A drone stands on two ground runners, and this is one of them.

- Two leg fittings hold it, centred 58 mm to each side of its middle. Each is 32 mm long with a 17.35 mm bore, and has one M3 cross screw through the centre, square to the runner and to the leg, which leans 20 degrees sideways.
- A rubber foot goes over each end. It adds 5.5 mm of length and touches the ground about 12 mm in from the runner's end.
- The ground contacts must be at least 360 mm apart, and the whole no longer than 480 mm with its feet.
- Landing load: 147 N up at each foot.
- It should be light and stand mud and fertiliser.

The yearly need is 4,000.

The fittings call for a round section of 17.2 mm, which is a standard pipe size, so this is sawn tube with two drilled holes.

The length is 428 mm. That puts the ground contacts about 404 mm apart and makes 439 mm with the feet on, inside both limits.

The wall follows from the landing. A foot's 147 N acts about 128 mm beyond the fitting's edge, which gives 18.8 N m. A 1 mm wall has a section modulus of 195 mm³, so the stress is 96 MPa, well under what 6061-T6 holds. A thicker wall would only add mass.

The two 3.2 mm cross holes lie at ±58 mm. They run 20 degrees off level, close to the neutral axis for this bending, and sit inside the fittings. They are drilled in a jig so that both legs line up. Anodising protects the tube from mud and fertiliser.

The part in CadQuery (millimetres):

```python
"""Skid."""

import cadquery as cq

LEG_X = 58
LEG_D, LEG_WALL = 17.2, 1  # DN10 pipe size
SKID_L = 428
GEAR_HOLE = 3.2


def cross_holes(places, diameter):
    """Holes square to the plane of the legs, at (x, z)."""
    return (
        cq.Workplane("XZ")
        .pushPoints(places)
        .circle(diameter / 2)
        .extrude(30, both=True)
    )


skid = (
    cq.Workplane("YZ")
    .circle(LEG_D / 2)
    .circle(LEG_D / 2 - LEG_WALL)
    .extrude(SKID_L / 2, both=True)
    .cut(cross_holes([(-LEG_X, 0), (LEG_X, 0)], GEAR_HOLE))
)

result = skid
```
